What is wanted is the running surface of a load roller for a pallet truck that works on rough, gritty hub floors at 1.4 m/s. It sits on a steel hub 64 mm in diameter and 70 mm long, whose axle is 40 mm above the floor. A second roller follows 106 mm behind, with a 20 mm pin across the middle of the gap. Each roller carries 4.3 kN, and side plates stand 74 mm apart. 800 are used a year.

Steel on concrete would be loud and would break up floor joints, and soft rubber would flatten under 4.3 kN. Polyurethane of 93 Shore A lies between. It is moulded straight onto the hub, so no press fit can creep loose. The hub is smooth and only the bond holds the tread, so the steel must be blasted and coated with a bonding agent before moulding.

The axle height gives an outside diameter of 80 mm and so a layer 8 mm thick. Two treads then leave 106 − 80 = 26 mm between them, and the pin passes with 3 mm on each side.

I use nearly the whole hub, 68 mm, to keep the line load low: over the 60 mm that stay flat it is 4,300 / 60 = 72 N/mm. The last millimetre of hub at each end stays bare, where the mould can shut on steel. Radii of 4 mm keep the edges from tearing when the truck turns on the spot.

CAD program (build123d, mm):

```python
"""Roller tread."""

import math
from functools import cache
from build123d import *

def sin(angle):
    return math.sin(math.radians(angle))


def tan(angle):
    return math.tan(math.radians(angle))


HERE = Location()
ROLLER_D = 80
ROLLER_W = 70
ROLLER_CORE = 64


def outline(*corners):
    """A face through corners (u, v); a corner (u, v, r) is rounded."""
    points, turns = [Vector(*c[:2]) for c in corners], []
    for k, (p, corner) in enumerate(zip(points, corners)):
        a, b = (points[k - 1] - p).normalized(), (points[(k + 1) % len(points)] - p).normalized()
        r, half = (*corner, 0)[2], a.get_angle(b) / 2
        turns.append((p + a * (r / tan(half)), p + (a + b).normalized() * (r / sin(half) - r), p + b * (r / tan(half))) if r else (p,))
    return closed(turns)


def closed(turns):
    edges = []
    for turn, after in zip(turns, turns[1:] + turns[:1]):
        edges += [Edge.make_three_point_arc(*turn)] if len(turn) == 3 else []
        edges += [Edge.make_line(turn[-1], after[0])] if (turn[-1] - after[0]).length > 1e-6 else []
    face = Face(Wire(edges))
    return face if face.normal_at().Z > 0 else -face


def spin(*profile, at=HERE, mode=Mode.ADD):
    """Revolves a profile of (r, z) about the z axis of at."""
    revolve(at * (Plane.XZ * outline(*profile)), Axis(at.position, Plane(at).z_dir), mode=mode)


def tread(core, d, w, edge):
    with BuildPart() as tyre:
        spin((core / 2, -w / 2), (d / 2, -w / 2, edge), (d / 2, w / 2, edge), (core / 2, w / 2))
    return tyre.part


@cache
def make_roller_tread():
    return tread(ROLLER_CORE, ROLLER_D, ROLLER_W - 2, 4)


result = make_roller_tread()
```
